Cover the right side of a delivery robot's body, as seen from the front. x is to the right of the robot's axis, y behind it, z above the floor.

- The outside continues the neighbouring panels: about 200 mm from the axis above z 660, flaring out towards a collar at z 356. Two doors, one above the other, have their edge at x 170, from z 387 to 897. Below them a sill ends at x 152; above them the cap's front does too, leaning out by 3° as it rises. The rear panel's edge is at x 176, and the cap's edge rises from z 925 in front to 955.
- No screws may show. Two posts have their outer faces at x 174, y −66 and 135, each with a 6 mm slot down the middle. Screws come through them at z 490, 622 and 878.
- A light band, 22 mm high, runs at z 678 from the door to y 148: a 10 mm LED strip under a 2.5 mm diffuser. The strip's socket, 9.4 × 6 mm, points inward at y −20.
- A handle with a lamp is screwed on from inside at y 46, z 896 and y −29, z 883; its lamp board sits behind, at y 5, z 905, with its outer face at x 191.5 and its two screws 74 mm apart along y. Staff pull with 100 N.
- With a door open, its drive should stay hidden. The lower door's links swing out at z 389 to 395 and 644 to 650, the upper door's at z 706 to 712 and 889 to 895.
- 2,000 a year.

The double-curved surface and everything that hangs behind it call for moulding. I use ABS with a 3 mm wall, drawn sideways, so that all bosses and channels point along x.

Six cored bosses reach in to the posts and take thread-forming screws from inside. Each is braced by a cross of ribs, 1.4 mm thick at the post. The ribs are up to 16 mm long, so they bridge the post's slot, and thin, to keep sink marks on the outer face small.

The light band is a stepped channel. A rebate takes the diffuser flush, a 1.2 mm ledge carries it, and the strip lies on a floor 8 mm under the surface, which spreads its light. A 12 mm hole lets the strip's socket through.

At the handle there are pads with clearance holes for its two screws, a 60 × 10 mm window for the light and two small bosses for the lamp board. Thin walls just behind the door's edge, one at each door, hide the drives.

The model, in CadQuery:

```python
"""Right skin."""

import math
from functools import cache
import cadquery as cq

WALL = 3
SEAM = 1
CORE_DRAFT = 0.6
SHUT_OFF = 3
GATE_POCKET = (10, 0.7)  # width and height of the room over a gate, for its vestige
COLLAR_TOP = 356
BODY = [(340, 243, 243, 243, 22, 24), (420, 230, 232, 190, 19, 21), (500, 217, 219, 112, 14, 17),
        (580, 206, 208, 60, 10, 13), (660, 200, 201, 42, 7, 11), (740, 201, 200, 40, 5, 10),
        (820, 203, 200, 40, 4, 9), (900, 204, 200, 40, 3, 8), (980, 204, 200, 40, 3, 8)]
SKIN_Z = COLLAR_TOP + 0.5
DOOR_HALF, PANEL_HALF = 170, 152
REAR_HALF = 176
BAND_Z, BAND_HALF, BAND_END = 678, 11, 148
CHANNEL, LEDGE, DIFFUSER_T, DIFFUSER_GAP, BOND = 8, 1.2, 2.5, 0.2, 0.04
SILL_LINE = [(DOOR_HALF, 387, 6), (90, 377, 40)]
BROW_LINE = [(DOOR_HALF, 897, 6), (70, 919, 6)]
CAP_EDGE = [(-150, 925), (150, 955)]  # y, z of the cap's lower edge
FASCIA_Z = 895
POD_AT = (204.6, 10, 882)
POD_TILT = 10
UPRIGHT = 20
UPRIGHT_X = 164
UPRIGHT_FRONT = -66
UPRIGHT_REAR = 135
SKIN_SCREW_Z = (490, 622, 878)
LOWER, UPPER = (389, 650), (706, 895)  # outer faces of each door's links
LAMP_SCREW = 37
POD_SCREWS, POD_LAMP = ((38, 8), (-38, 8)), (191.5, 5, 905)
SIDE_LEAD_Y = -20
LEFT = (-1, 0, 0)
RIGHT = (1, 0, 0)


def tan(angle):
    return math.tan(math.radians(angle))


def rect(u0, u1, v0, v1, r=0):
    return [(u0, v0, r), (u1, v0, r), (u1, v1, r), (u0, v1, r)]


def centred(size, at=(0, 0), r=0):
    return rect(at[0] - size[0] / 2, at[0] + size[0] / 2, at[1] - size[1] / 2, at[1] + size[1] / 2, r)


def mirrored(half):
    """A whole outline from its right half."""
    return [*half, *[(-x, *rest) for x, *rest in reversed(half) if x]]


def grown(outline, by):
    """A convex, anticlockwise outline of corners (u, v, radius), moved outward all round."""
    points = [cq.Vector(u, v, 0) for u, v, _ in outline]
    result = []
    for k, p in enumerate(points):
        a, b = (p - points[k - 1]).normalized(), (points[(k + 1) % len(points)] - p).normalized()
        q = p + (a + b).cross(cq.Vector(0, 0, 1)) * (by / (1 + a.dot(b)))
        r = outline[k][2]
        result.append((q.x, q.y, r and r + by))
    return result


def figure(outline):
    """The face inside an outline of corners (u, v, radius)."""
    face = cq.Face.makeFromWires(cq.Wire.makePolygon([cq.Vector(p[0], p[1], 0) for p in outline], close=True))
    for u, v, r in (p for p in outline if sum(p[2:])):
        at = cq.Vector(u, v, 0)
        corner = min(face.Vertices(), key=lambda vertex: (vertex.Center() - at).Length)
        face = face.fillet2D(r, [corner])
    return face


def prism(axis, outline, start, end, draft=0):
    """An outline drawn along an axis, narrowing by the draft. Its coordinates are (y, z) or (x, z)."""
    name, way = {"x": ("YZ", cq.Vector(1, 0, 0)), "y": ("XZ", cq.Vector(0, 1, 0))}[axis]
    first, last = (cq.Location(cq.Plane.named(name, (way * s).toTuple())) for s in (start, end))
    near = figure(outline).moved(first)
    if not draft:
        return cq.Workplane(obj=cq.Solid.extrudeLinear(near, way * (end - start)))
    far = figure(grown(outline, -abs(end - start) * tan(draft))).moved(last)
    return cq.Workplane(obj=cq.Solid.makeLoft([near.outerWire(), far.outerWire()], True))


def block(x0, x1, y0, y1, z0, z1):
    return cq.Workplane("XY", origin=(x0, y0, z0)).box(x1 - x0, y1 - y0, z1 - z0, centered=False)


def peg(at, way, d, length, draft=0):
    """A round pin from a point, narrowing by the draft."""
    at, way = cq.Vector(*at), cq.Vector(*way)
    if draft:
        return cq.Workplane(obj=cq.Solid.makeCone(d / 2, d / 2 - length * tan(draft), length, at, way))
    return cq.Workplane(obj=cq.Solid.makeCylinder(d / 2, length, at, way))


def plan(z, half_w, half_d, r, side, front, inset=0):
    """A level section of the body: four crowned sides, tangent to four corners."""
    (ss, cs), (sf, cf) = ((math.sin(math.radians(a)), math.cos(math.radians(a))) for a in (side, front))
    det = ss * sf - (1 - cs) * (1 - cf)
    cx = sf * ((half_w - r) * ss - (half_d - r) * (1 - cs)) / det
    cy = ss * ((half_d - r) * sf - (half_w - r) * (1 - cf)) / det
    corner = [(cx + (r - inset) * math.cos(a), cy + (r - inset) * math.sin(a)) for a in map(math.radians, (side, 45, 90 - front))]
    rear = mirrored([(half_w - inset, 0), *corner, (0, half_d - inset)])
    ring = rear + [(x, -y) for x, y in rear[-2:0:-1]]
    return cq.Wire.assembleEdges(
        [cq.Edge.makeThreePointArc(*[cq.Vector(*ring[(k + i) % 16], z) for i in range(3)]) for k in range(1, 16, 2)])


def refined(rows):
    """The rows with one more on a fair curve between each two, so that the loft can't bulge."""
    padded = [[2 * a - b for a, b in zip(*rows[:2])], *rows, [2 * b - a for a, b in zip(*rows[-2:])]]
    between = [[(9 * (b + c) - a - d) / 16 for a, b, c, d in zip(*padded[k:k + 4])] for k in range(len(rows) - 1)]
    return sorted([*rows, *between], key=lambda row: row[0])


@cache
def body(inset=0):
    return cq.Workplane(obj=cq.Solid.makeLoft([plan(*row, inset) for row in refined(BODY)]))


def layer(region, outer=0, inner=WALL):
    """What lies between two depths under the body's surface, within a region."""
    return body(outer).intersect(region).cut(body(inner))


def under_cap(lift=0):
    """All that lies below the cap's lower edge, seen from the side."""
    (y0, z0), (y1, z1) = CAP_EDGE
    return prism("x", [(-300, SKIN_Z), (300, SKIN_Z), (300, z1 + lift), (y1, z1 + lift, 200), (y0, z0 + lift, 200), (-300, z0 + lift)], -300, 300)


def fascia(gap=0):
    """The room of the cap's front, which drops between the side skins. Its ends lean"""
    x = PANEL_HALF - SEAM / 2 + gap
    return prism("y", mirrored([(x, FASCIA_Z), (x + 60 * tan(SHUT_OFF), FASCIA_Z + 60)]), -300, -150)


def doorway():
    return prism("y", grown(mirrored([*SILL_LINE[::-1], *BROW_LINE]), 0.75 * SEAM), -300, 0)


def rear_way(gap=SEAM / 2):
    return block(-REAR_HALF - gap, REAR_HALF + gap, 0, 300, 0, 1100)


def side_band(margin=0):
    """The band's channel in the right skin, which opens outward by the draft."""
    return prism("x", rect(-260, BAND_END + margin, BAND_Z - BAND_HALF - margin, BAND_Z + BAND_HALF + margin, 5 + margin), 210, 160, CORE_DRAFT)


def screw_bosses(skin, seats, depth=WALL, d=8, pilot=3.4):
    """Adds cored bosses for thread-forming screws, from their seats out to the wall that lies depth under the surface."""
    for p in seats:
        skin = skin.union(peg(p, RIGHT, d, 70, -CORE_DRAFT).intersect(body(depth - WALL / 2)))
    for p in seats:
        line = cq.Edge.makeLine(cq.Vector(*p), cq.Vector(*p) + cq.Vector(*RIGHT) * 70)
        reach = sum(edge.Length() for edge in line.intersect(body(depth).val()).Edges())
        skin = skin.cut(peg(p, RIGHT, pilot, min(reach - 0.5, 10 * pilot), CORE_DRAFT))
    return skin


def gate_pocket(axis, top, start, end):
    """Room for a diffuser's gate in the upper edge of its rebate"""
    width, room = GATE_POCKET
    return prism(axis, rect(-width / 2, width / 2, BAND_Z, top - DIFFUSER_GAP + room), start, end, CORE_DRAFT)


def skin_channel():
    """The diffuser's rebate and the strip's channel under it."""
    rebate = side_band().union(gate_pocket("x", BAND_Z + BAND_HALF, 208, 190))
    return [rebate.cut(body(DIFFUSER_T + BOND)), side_band(-LEDGE).cut(body(CHANNEL))]


def make_right_skin():
    pod_place = cq.Location(POD_AT, (1, 0, 0), POD_TILT)
    pod_screws = [(pod_place * cq.Location((0, y, z))).toTuple()[0] for y, z in POD_SCREWS]
    seats = [(UPRIGHT_X + UPRIGHT / 2, y, z) for y in (UPRIGHT_FRONT, UPRIGHT_REAR) for z in SKIN_SCREW_Z]
    lamp_x, lamp_y, lamp_z = POD_LAMP

    region = under_cap(-SEAM).intersect(block(PANEL_HALF + SEAM / 2, 300, -300, 300, 0, 1000))
    skin = layer(region.cut(rear_way()).cut(fascia(SEAM)))
    band = side_band(WALL).intersect(block(DOOR_HALF, 300, -300, 300, 0, 1000))
    skin = skin.union(layer(band, WALL / 2, CHANNEL + WALL))
    for room in skin_channel():
        skin = skin.cut(room)
    skin = skin.cut(doorway())

    for rib in ((16, 1.4), (1.4, 14)):  # they brace the bosses and bridge the uprights' slots
        for x, y, z in seats:
            skin = skin.union(prism("x", centred(rib, (y, z)), x, 230, -CORE_DRAFT).intersect(body(WALL / 2)))
    skin = screw_bosses(skin, seats)
    skin = screw_bosses(skin, [(lamp_x, lamp_y + s * LAMP_SCREW, lamp_z) for s in (1, -1)], d=6, pilot=2.3)

    for z0, z1 in (LOWER, UPPER):  # jambs that hide the door drives
        jamb = prism("x", rect(-158.5, -157, z0 + 14, z1 - 14), PANEL_HALF + 1, 200, -CORE_DRAFT)
        skin = skin.union(jamb.intersect(body(WALL / 2)))

    for p in pod_screws:
        skin = skin.union(peg(p, LEFT, 10, 4))
    for p in pod_screws:
        skin = skin.cut(peg(p, LEFT, 4.5, 4))
    skin = skin.cut(prism("x", centred((60, 10), (lamp_y, lamp_z), 3), lamp_x, 210))
    return skin.cut(peg((180, SIDE_LEAD_Y, BAND_Z), RIGHT, 12, 16))


result = make_right_skin()
```
